Design the gear that passes torque to the output wheel of a micro servo, turning freely on a fixed 1.2 mm steel pin between thrust faces at z 0 and z 6.65. At 6.02 mm from the pin lie both its neighbours on one axis: a driving pinion with 9 teeth, module 0.3, shift +0.6 and tip radius 1.78 mm, up to z 2.1, which it must slow by 31:9, and the output wheel with 23 teeth, module 0.4, shift −0.3 and tip radius 4.84 mm, from z 2.2 to 6.4, which must turn 7/23 as fast as this gear; all flanks are at 22.5°. It carries 75 N·mm at the worst overload, in dry or damp air, a wheel of another gear turns 0.2 mm below z 0, the case leaves a radius of 5 mm, and 300,000 are needed a year.

Two ratios on one pin mean a compound gear: 31 teeth below and 7 above. Moulding both in one insert keeps them concentric with the bore. The 7-tooth end carries about 53 N tangentially at 75 N·mm, so the material is glass-filled nylon.

The wheel is 2.0 mm thick, which stays below the output wheel at z 2.2. The pinion runs on to z 6.5, past the full face of its partner, and leaves 0.15 mm of end play for swelling and scatter in height. Both sets take the opposite profile shift to their partners, so the centre distance stays near standard.

The bore is 1.24 mm, 0.04 mm over the pin. A ring-shaped recess 0.8 mm deep thins the web to 1.2 mm. Three gates feed the web from below, each in a dimple 0.4 mm deep, so that their stubs can't touch the wheel turning 0.2 mm underneath.

The part in build123d (millimetres):

```python
"""Third gear. The upper gear on the pin; its long pinion drives the output."""

from math import acos, cos, pi, radians, sin, tan
from build123d import *

FLOOR_R = 0.3
COVER_H = 5.4
MIDDLE_H = 10.8
DECK_Z = COVER_H + MIDDLE_H
RUNNING_PLAY = 0.04  # on the diameter, where a moulded bore runs on a ground 1.2 mm axle
END_PLAY = 0.15  # over each stack of gears, with room for the nylon to swell
LEAD_IN = 0.15
STAGES = [(9, 45, 0.2), (9, 39, 0.25), (9, 31, 0.3), (7, 23, 0.4)]
PRESSURE_ANGLE = 22.5  # a steep flank, for stout roots
SHIFTS = [0.4, 0.45, 0.6, 0.3]  # each pinion is shifted out and its wheel in
ADDENDA = [(0.95, 1.0), (0.9, 1.05), (0.82, 1.1), (0.96, 0.91)]  # of pinion and wheel at each stage, in modules
ROOT_CLEARANCE, ROOT_ROUND, THINNING = 0.15, 0.54, 0.025  # in modules
FIRST_FACE, SECOND_FACE, THIRD_FACE, OUTPUT_FACE = 0.7, 1.2, 2.0, 4.2
PAD_H = 0.15
WHEEL_GAP = 0.2
SHOULDER_H = 0.1
FIRST_Z = DECK_Z + PAD_H
SECOND_Z = FIRST_Z + FIRST_FACE + WHEEL_GAP
THIRD_Z = SECOND_Z + SECOND_FACE + WHEEL_GAP
OUTPUT_Z = THIRD_Z + THIRD_FACE + WHEEL_GAP
COLLAR_Z = OUTPUT_Z + OUTPUT_FACE + SHOULDER_H + END_PLAY
THIRD_H = COLLAR_Z - END_PLAY - THIRD_Z
WEB_RECESS = (2.3, 3.4, 0.8)  # inner radius, outer radius and depth in the third gear
THIRD_GATE_R = 2.85
GATES = 3
GATE_SEAT_D = 1.4
GATE_SINK = 0.4
PIN_D = 1.2
FOOT = (Align.CENTER, Align.CENTER, Align.MIN)


def tip_radii(stage):
    """Of the pinion and of the wheel."""
    (pinion, wheel, module), (pinion_addendum, wheel_addendum) = STAGES[stage], ADDENDA[stage]
    return module * (pinion / 2 + SHIFTS[stage] + pinion_addendum), module * (wheel / 2 - SHIFTS[stage] + wheel_addendum)


def gear_outline(stage, teeth, shift, tip, first_tooth):
    """Involute spur teeth with fully rounded roots; first_tooth is the angle of one tooth's middle."""
    alpha, module = radians(PRESSURE_ANGLE), STAGES[stage][2]
    base, root = module * teeth / 2 * cos(alpha), tip - module * (sum(ADDENDA[stage]) + ROOT_CLEARANCE)
    at_base = (pi / 2 + 2 * shift * tan(alpha) - THINNING) / teeth + tan(alpha) - alpha
    start = max(base, root + module * ROOT_ROUND)
    radii = [start + (tip - start) * f for f in (0, 0.12, 0.35, 0.65, 1)]
    flank = [(r, at_base - tan(acos(base / r)) + acos(base / r)) for r in radii]
    edges = []
    for k in range(teeth):
        def at(r, angle):
            angle += radians(first_tooth) + 2 * pi * k / teeth
            return Vector(r * cos(angle), r * sin(angle))
        foot, pitch = flank[0][1], 2 * pi / teeth
        edges += [Edge.make_spline([at(r, side * a) for r, a in flank]) for side in (-1, 1)]
        edges.append(Edge.make_three_point_arc(at(tip, -flank[-1][1]), at(tip, 0), at(tip, flank[-1][1])))
        edges.append(Edge.make_three_point_arc(at(start, foot), at(root, pitch / 2), at(start, pitch - foot)))
    return Face(Wire(edges))


def pinion_outline(stage, facing):
    """A tooth points at the wheel that it drives, which lies at the angle facing."""
    return gear_outline(stage, STAGES[stage][0], SHIFTS[stage], tip_radii(stage)[0], facing)


def wheel_outline(stage, facing):
    """A gap points at the pinion that drives it."""
    teeth = STAGES[stage][1]
    return gear_outline(stage, teeth, -SHIFTS[stage], tip_radii(stage)[1], facing + 180 / teeth)


def gate_seats(radius, depth):
    """The dimples of a ring of gates, up from z = 0."""
    with BuildPart(mode=Mode.PRIVATE) as seats:
        with PolarLocations(radius, GATES):
            Cone(GATE_SEAT_D / 2, GATE_SEAT_D / 2 - depth / 2, depth, align=FOOT)
    return seats.part


def rims(part, z, d):
    """The round edges of that diameter at that height."""
    return [e for e in part.edges().filter_by(GeomType.CIRCLE) if abs(e.arc_center.Z - z) < 1e-4 and abs(2 * e.radius - d) < 0.02]


inner, outer, depth = WEB_RECESS
with BuildPart() as gear:
    extrude(wheel_outline(2, 180), THIRD_FACE)
    extrude(pinion_outline(3, 180), THIRD_H)
    with BuildSketch(Plane.XY.offset(THIRD_FACE)):
        Circle(outer)
        Circle(inner, mode=Mode.SUBTRACT)
    extrude(amount=-depth, mode=Mode.SUBTRACT)
    fillet(rims(gear, THIRD_FACE - depth, 2 * inner) + rims(gear, THIRD_FACE - depth, 2 * outer), FLOOR_R)
    Cylinder((PIN_D + RUNNING_PLAY) / 2, THIRD_H, align=FOOT, mode=Mode.SUBTRACT)
    chamfer(rims(gear, 0, PIN_D + RUNNING_PLAY), LEAD_IN)
    add(gate_seats(THIRD_GATE_R, GATE_SINK), mode=Mode.SUBTRACT)

result = gear.part
```
